A lamp housing hangs under the front left rotor of a caged drone, left as seen from ahead, and shows the team colour ahead. Take its vertical axis as x = y = 0, with y aft and heights from the ball's centre.

Inboard it is fixed under a metal plate, underside z −5.5, by a 2.2 mm screw driven upward at (26, 15). An M2 × 8 screw, also from below, goes into a post at (−2.8, 0) whose foot stands at z −14.3 on the housing's lid, which is 0.8 mm thick there. A second screw comes down the post from above, with its tip at z −9.5. The lid meets the housing at z −16.5, on a circle of 17 mm radius.

Inside stands a lamp board of 15 × 6 × 1 mm, upright, its front at y −11.8 and its centre at z −22.3. In front of it a lens of 13.1 × 3.4 mm is bonded into the skin. Three thin wires come down from the plate beside the inboard screw.

Expect knocks of 40 g on the housing's own few grams. Dry halls; 5,000 a year.

Two fixings far apart suggest a bowl on an arm, moulded in one piece. PA6 stands the knocks at a wall of only 0.8 mm, which keeps weight off the drone's front. The bowl is 34 mm across and 20 mm deep, and open at the top, so its core pulls straight out.

The arm is an 8 mm wide channel, also open upward, and the wires lie in it out of sight. At its end a 1.7 mm ear takes the plate's screw. A column inside the bowl rises to the underside of the lid and carries the post's screw. Wells from below sink both screw heads.

The lamp board drops into two slotted rails from above. The lens's window steps inward halfway through the wall and leaves a 0.5 mm ledge, so the lens has a stop and a face to be bonded to.

CAD program (CadQuery, mm):

```python
"""Left pod."""

from math import cos, radians, sin, tan
import cadquery as cq

DRAFT, LONG_DRAFT = 1, 0.6
POD_WALL = 0.8
CLEAR_D = 2.4
WELL_D = 4.7
M2_CLEAR = 2.2
UP = cq.Vector(0, 0, 1)
DOWN = cq.Vector(0, 0, -1)
PLATE_TOP, PLATE_T = -4, 1.5
PLATE_BOTTOM = PLATE_TOP - PLATE_T
ROTOR_X, ROTOR_Y = 56, 28
SPOKES = (-20, 50)
POST_R = 18.1
POD_X, POD_Y, POD_R, POD_SEAM = 47, -45, 17, -16.5
POD_PROFILE = [(16.8, -28.3), (14.5, -30.2), (13.9, -35.3), (12.7, -36.5)]    # radius, height
LID_TOP = -13.3
DISH_Z = -14.3
POD_ROOT, POD_ARM_W, POD_ARM_FLOOR, POD_EAR_T = (21, -30), 8, -26.5, 1.7
ARM_BAND, ARM_BAND_PROUD = (-24, -14.4), 0.22           # a raised band along each side of the arm
BAR_W = 13.2
BAR_H = 3.5
BAR_Z = -22.3
BAR_LEDGE = 0.5
BAR_BOARD, BAR_BOARD_Y = (15, 6, 1), -10.8
POST_SCREW_SEAT = -18.3                                 # the tips of a post's two screws stay 0.8 apart


def slope(angle):
    return tan(radians(angle))


def polar(radius, angle):
    """A place at that angle from straight ahead, toward +X."""
    return cq.Vector(radius * sin(radians(angle)), -radius * cos(radians(angle)), 0)


def block(x, y, z, draft=0, plane="XY"):
    """A box between pairs of limits, narrowing from the first height to the second."""
    width, length = abs(x[1] - x[0]), abs(y[1] - y[0])
    by = abs(z[1] - z[0]) * slope(draft)
    return (
        cq.Workplane(plane)
        .workplane(offset=z[0])
        .center((x[0] + x[1]) / 2, (y[0] + y[1]) / 2)
        .rect(width, length)
        .workplane(offset=z[1] - z[0])
        .rect(width - 2 * by, length - 2 * by)
        .loft(ruled=True)
    )


def slab(width, length, radius, rows, plane):
    """A solid with rounded corners through rows of (height, inset)."""
    sketches = [
        cq.Sketch()
        .rect(width - 2 * by, length - 2 * by)
        .vertices()
        .fillet(max(radius - by, 0.3))
        .moved(cq.Location(cq.Vector(0, 0, z)))
        for z, by in rows
    ]
    solid = cq.Workplane("XY").placeSketch(*sketches).loft(ruled=True).val()
    return cq.Workplane(obj=solid.moved(plane.location))


def peg(at, way, length, d, draft=DRAFT):
    """A boss, peg or hole: d across where it starts, narrowing by its draft."""
    at = cq.Vector(at)
    if draft:
        return cq.Solid.makeCone(d / 2, d / 2 - length * slope(draft), length, at, way)
    return cq.Solid.makeCylinder(d / 2, length, at, way)


def post_place():
    """From the front right motor."""
    return polar(POST_R, SPOKES[0])


def pod_post():
    """The post's place from the right pod's axis."""
    return post_place() + cq.Vector(ROTOR_X - POD_X, -ROTOR_Y - POD_Y, 0)


def pod_root():
    return cq.Vector(POD_ROOT[0] - POD_X, POD_ROOT[1] - POD_Y, 0)


def pod_form(wall=0, top=POD_SEAM):
    """The pod's bowl, that far inside its skin."""
    (r0, z0), (r1, z1), (r2, z2), (r3, z3) = POD_PROFILE
    return (
        cq.Workplane("XZ")
        .polyline([
            (0, top),
            (POD_R - wall, top),
            (r0 - wall, z0 + wall / 2),
            (r1 - wall, z1 + wall / 2),
            (r2 - wall, z2 + wall / 2),
            (r3 - wall / 2, z3 + wall),
            (0, z3 + wall),
        ])
        .close()
        .revolve(360, (0, 0, 0), (0, 1, 0))
        .rotate((0, 0, 0), (0, 0, 1), 45)
    )


def pod_arm(start, end, rows):
    """Part of the arm, between two distances from the pod's axis."""
    way = pod_root().normalized()
    return slab(end - start, POD_ARM_W, POD_ARM_W / 2 - 0.3, rows, cq.Plane(way * ((start + end) / 2), way, UP))


def pod_channel():
    way, half = pod_root().normalized(), POD_ARM_W / 2 - 1.4
    return block((12, pod_root().Length - 3.6), (-half, half), (POD_ARM_FLOOR + POD_WALL, -5), -LONG_DRAFT, cq.Plane((0, 0, 0), way, UP))


def pod_wells():
    """Where the two screws go up into the pod."""
    root, post, low = pod_root(), pod_post(), POD_PROFILE[-1][1] - 1
    return [
        peg(root + UP * (PLATE_BOTTOM - POD_EAR_T), DOWN, 20, WELL_D - 0.2, -LONG_DRAFT),
        peg(post + UP * POST_SCREW_SEAT, DOWN, POST_SCREW_SEAT - low, WELL_D - 0.4, -LONG_DRAFT),
    ]


def bar_window():
    """Half way through the wall it steps in to a ledge, on which the lens lies."""
    plane = cq.Plane.named("XZ", (0, 0, BAR_Z))
    seat = slab(BAR_W, BAR_H, 0.9, [(POD_R + 1, -0.1), (POD_R - 4, 0.15)], plane)
    seat = seat.cut(peg((0, 0, BAR_Z - 5), UP, 10, 2 * POD_R - POD_WALL, 0))
    return seat.union(slab(BAR_W, BAR_H, 0.9, [(POD_R + 0.5, BAR_LEDGE - 0.1), (POD_R - 4, BAR_LEDGE + 0.1)], plane))


def make_right_pod():
    """A lamp bowl on a channel arm; the origin lies on the bowl's axis."""
    root, post, floor = pod_root(), pod_post(), POD_PROFILE[-1][1] + POD_WALL
    way, (board_w, board_h, board_t), (low, high) = root.normalized(), BAR_BOARD, ARM_BAND

    cheek = block((6.7, 9), (BAR_BOARD_Y - board_t - 3.4, BAR_BOARD_Y + 1.1), (BAR_Z + board_h / 2 + 0.6, floor - 0.3), -LONG_DRAFT)
    board = block(
        (-board_w / 2 - 0.2, board_w / 2 + 0.2),
        (BAR_BOARD_Y - board_t - 0.2, BAR_BOARD_Y + 0.05),
        (BAR_Z - board_h / 2, POD_SEAM),
        -LONG_DRAFT,
    )
    holder = cheek.union(cheek.mirror("YZ")).intersect(pod_form(POD_WALL / 2)).cut(board)

    arm = pod_arm(8, root.Length + POD_ARM_W / 2, [
        (POD_ARM_FLOOR, 0.6),
        (POD_ARM_FLOOR + 0.4, 0.11 + ARM_BAND_PROUD),
        (low - 0.2, 0.08 + ARM_BAND_PROUD),
        (low, 0.08),
        (POD_SEAM, 0),
        (high, 0.03),
        (high + 0.2, 0.03 + ARM_BAND_PROUD),
        (PLATE_BOTTOM, 0.12 + ARM_BAND_PROUD),
    ])
    above = (
        cq.Workplane(cq.Plane((0, 0, 0), way, way.cross(UP)))
        .polyline([
            (0, LID_TOP + 0.6),
            (POD_R - 1, LID_TOP + 0.6),
            (root.Length - 4.6, PLATE_BOTTOM),
            (root.Length - 4.6, 0),
            (0, 0),
        ])
        .close()
        .extrude(6, both=True)
    )
    pod = (
        arm.cut(above)
        .cut(peg((0, 0, POD_SEAM), UP, 10, 2 * POD_R + 0.4, -2 * DRAFT))
        .union(pod_form())
        .cut(pod_form(POD_WALL, POD_SEAM + 1))
        .cut(pod_channel())
        .union(holder)
        .union(peg(post + UP * (floor - 0.3), UP, DISH_Z - POD_WALL - floor + 0.3, 6.9, LONG_DRAFT))
    )
    for well in pod_wells():
        pod = pod.cut(well)
    return (
        pod.cut(bar_window())
        .cut(peg(root + UP * PLATE_BOTTOM, DOWN, 3, CLEAR_D, 0))
        .cut(peg(post + UP * DISH_Z, DOWN, DISH_Z - POST_SCREW_SEAT + 1, M2_CLEAR, 0))
    )


part = make_right_pod()

result = part.mirror("YZ")
```
